Where a drone's nose is cut open for its batteries, two thin body halves are left with free edges, and this frame must stiffen them, support the lid and hold its nuts. The opening's side edges lie in one plane, 336 mm long, and its end edges arch up from there over the body's back. In that plane the body is about 168 mm wide inside at the front end and 201 mm at the rear; the two packs, 156 mm wide side by side, lift out between the frame's sides, from 79 to 301 mm behind the front end. Measured from the front end on the centreline, M5 screws come down at 12 and 324 mm into blind nuts with a 6.5 mm barrel and a 14 mm flange below, tightened by hand only, and 60 frames are needed a year.

The outline follows the curved inside of the body, and the outer edge has to slope with the wall to bond well. Printing PA12 gives that edge directly. A flat-cut frame would touch the wall along a line.

The frame is 5 mm thick, enough for the nut barrels. Along the sides it reaches only 11 mm in, measured square to the wall, to leave the opening clear for the packs. As the wall leans inward, the top face there is about 14 mm wide at the front and 19 mm at the rear. That leaves only about 140 mm between the sides at the front end, but at least 171 mm where the packs come out, 15 mm more than their width. The end bars are 15 mm wide, because they span from wall to wall and tie the two body halves together.

In a plain 15 mm bar the nut's hole would break through the edge, so each bar swells into a 22 mm round tab. The 6.7 mm hole gives the barrel an epoxy line. The nut's 14 mm flange sits underneath, so the screw's pull presses it against the tab, and the bond has to keep the round nut from turning with the screw, and from dropping when the screw is out or is pushed in.

The part in CadQuery (millimetres):

```python
"""Battery sill. Bonded under the edge of a hatch's opening; a tab at each end carries a nut."""

import math
import cadquery as cq

BOND = 0.09  # epoxy line; twice this against the free face of a formed sheet
SHELL = 1.2
ROOM = SHELL + 2 * BOND  # what is bonded inside stands this far in from the outside
HULL = [  # y, half width, keel, crown, height of the widest line, fullness above and below it
    (-548, 33, 308, 374, 341, 0.55, 0.55),
    (-500, 59, 290, 402, 346, 0.56, 0.58),
    (-420, 91, 271, 436, 355, 0.58, 0.66),
    (-300, 119, 259, 472, 372, 0.60, 0.76),
    (-150, 132, 255, 500, 395, 0.62, 0.84),
    (0, 135, 256, 514, 412, 0.64, 0.88),
    (200, 135, 258, 513, 414, 0.66, 0.88),
    (420, 130, 264, 491, 402, 0.66, 0.86),
    (650, 114, 270, 463, 380, 0.64, 0.78),
    (850, 95, 276, 438, 362, 0.62, 0.70),
    (1000, 80, 281, 418, 351, 0.60, 0.64),
    (1150, 63, 287, 398, 343, 0.58, 0.58),
    (1288, 44, 292, 380, 336, 0.55, 0.55),
]
HULL_DRAFT = 0.035  # slope at which the halves meet on the centre seam
NOSE_Y = HULL[0][0]
END_Y = HULL[-1][0]


class BatteryHatch:
    y = -403  # front corner of its side seam
    z = 397
    slope = 14
    long = 336
    screws = (12, 324)  # along the seam
    thread = 5
    tilt = (15.3, 45)  # how it lies in the printer


SILL_RIM = 11
SILL_BAR = 15
SILL_TAB = 22
SILL_T = 5
ROOT_X = 140


def row_at(rows, at):
    """The row at any place, on smooth curves that pass through the given rows and never overshoot them."""
    rates = [[(v - u) / (b[0] - a[0]) for u, v in zip(a, b)] for a, b in zip(rows, rows[1:])]
    inner = [[2 * p * q / (p + q) if p * q > 0 else 0 for p, q in zip(a, b)] for a, b in zip(rates, rates[1:])]
    slopes = [[(3 * r - s) / 2 for r, s in zip(rates[0], inner[0])], *inner, [(3 * r - s) / 2 for r, s in zip(rates[-1], inner[-1])]]
    k = min(max(sum(row[0] <= at for row in rows) - 1, 0), len(rows) - 2)
    step = rows[k + 1][0] - rows[k][0]
    t = (at - rows[k][0]) / step
    return [(1 + 2 * t) * (1 - t) ** 2 * a + t * (1 - t) ** 2 * step * p + t * t * (3 - 2 * t) * b + t * t * (t - 1) * step * q
            for a, b, p, q in zip(rows[k], rows[k + 1], slopes[k], slopes[k + 1])]


def spaced(first, last, count):
    return [first + (last - first) * k / (count - 1) for k in range(count)]


def station(y):
    """The plane across the fuselage at y: a sketch's x is x, its y is z."""
    return cq.Workplane("XZ", origin=(0, y, 0))


def hull_quarters(y, inset=0.0):
    """Control points (x, z) of the left half of the fuselage's section: crown to widest line, keel to widest line."""
    row, ahead = row_at(HULL, y), row_at(HULL, y + 1)
    _, half, keel, crown, mid, *fullness = row
    inward = [inset * math.hypot(1, b - a) for a, b in zip(row, ahead)]
    half -= inward[1]
    quarters = []
    for z, full in zip((crown - inward[3], keel + inward[2]), fullness):
        full += inset * (full - 0.55) * 2 / (half + abs(z - mid))  # keeps the wall even in the corners
        quarters.append([(0, z), (full * half, z - math.copysign(full * half * HULL_DRAFT, z - mid)), (half, mid + full * (z - mid)), (half, mid)])
    return quarters


def hull_x(y, z, inset=0.0):
    """Half the fuselage's width at that place."""
    upper, lower = hull_quarters(y, inset)
    points, low, high = upper if z > upper[-1][1] else lower, 0.0, 1.0
    for _ in range(30):
        t = (low + high) / 2
        x, height = (sum(math.comb(3, k) * t ** k * (1 - t) ** (3 - k) * p[i] for k, p in enumerate(points)) for i in (0, 1))
        low, high = (t, high) if (height > z) == (points is upper) else (low, t)
    return x


def hull_outline(y, inset=0.0):
    upper, lower = hull_quarters(y, inset)
    return (
        station(y)
        .bezier(upper)
        .bezier(lower[::-1])
        .bezier([(-x, z) for x, z in lower])
        .bezier([(-x, z) for x, z in upper[::-1]])
        .wire()
        .val()
    )


def hull(inset=0.0):
    return cq.Solid.makeLoft([hull_outline(y, inset) for y in spaced(NOSE_Y - 12, END_Y + 12, 61)])


def hull_plan(plane, first, last, inset=ROOM):
    """The outline in which a level or sloping plane meets the inside of the fuselage, between two places along its y."""
    places = [(v, plane.toWorldCoords((0, v))) for v in spaced(first, last, 13)]
    left = [(hull_x(p.y, p.z, inset), v) for v, p in places]
    right = [(-x, v) for x, v in reversed(left)]
    return (
        cq.Workplane("XY")
        .spline(left)
        .lineTo(*right[0])
        .spline(right[1:], includeCurrent=True)
        .close()
    )


def hatch_place(hatch):
    """On the plane of a hatch's side seams, y aft along them."""
    return cq.Plane(cq.Location((0, hatch.y, hatch.z), (1, 0, 0), hatch.slope))


def nut_barrel(d):
    return d + 1.5


hatch = BatteryHatch

place = hatch_place(hatch)
screws = [(0, along) for along in hatch.screws]
opening = hull_plan(place, SILL_BAR, hatch.long - SILL_BAR, ROOM + SILL_RIM).extrude(-SILL_T)
tabs = cq.Workplane("XY").pushPoints(screws).circle(SILL_TAB / 2).extrude(-SILL_T)
barrels = cq.Workplane("XY").pushPoints(screws).circle(nut_barrel(hatch.thread) / 2 + BOND).extrude(-SILL_T)

sill = (
    cq.Workplane("XY")
    .center(0, hatch.long / 2)
    .rect(2 * ROOT_X, hatch.long)
    .extrude(-SILL_T)
    .cut(opening)
    .union(tabs)
    .cut(barrels)
    .intersect(cq.Workplane(obj=place.toLocalCoords(hull(ROOM))))
)

# from the hatch's plane to the way it lies in the printer
result = (
    sill
    .rotate((0, 0, 0), (1, 0, 0), hatch.tilt[0])
    .rotate((0, 0, 0), (0, 1, 0), hatch.tilt[1])
)
```
